Eight countersunk M8 screws and a locating pin sit in the round end of a robot's upper arm housing. They need a cover that keeps card dust out and that a service fitter can take off and put back without tools.

- The round end is 172 in diameter and straight for 70 mm back from its end face.
- Screws and pin are centred 19 mm from that face. Screw heads are 18 across and lie just below the surface.
- The cover turns with the arm and rubs on nothing, but people may brush against it.
- Oily hands and traces of grease are likely.
- One per robot, 200 a year.

Something that must come off without tools and needs no screws of its own can simply be elastic. I make it a plain rubber ring, cut from extruded tube, so a new width needs no mould. NBR stands the grease.

The bore is 170 mm on a 172 mm seat. That 1.2% of stretch holds the band in place, yet fingers can roll it back. The wall is 3 mm, soft to the touch and stiff enough to bridge the screw heads.

At 42 mm wide, with one edge at the end face, it covers the heads, which lie 10 to 28 mm from that face, and leaves 14 mm of grip behind them. It still ends well inside the 70 mm of straight seat.

The part in FreeCAD (millimetres):

```python
"""Large band. Rubber band over the radial screws."""

import FreeCAD as App
import Part
from FreeCAD import Vector

BAND_STRETCH = 2
UPPER_BRANCH_D = 172  # the housing's round end
UPPER_BRANCH_BAND = 42
BAND_T = 2


def ring(inside, outside, z0, z1):
    base = Vector(0, 0, z0)
    outer = Part.makeCylinder(outside / 2, z1 - z0, base)
    inner = Part.makeCylinder(inside / 2, z1 - z0, base)
    return outer.cut(inner)


inside = UPPER_BRANCH_D - BAND_STRETCH
outside = UPPER_BRANCH_D + 2 * BAND_T
length = UPPER_BRANCH_BAND

result = ring(inside, outside, 0, length)
Part.show(result)
```
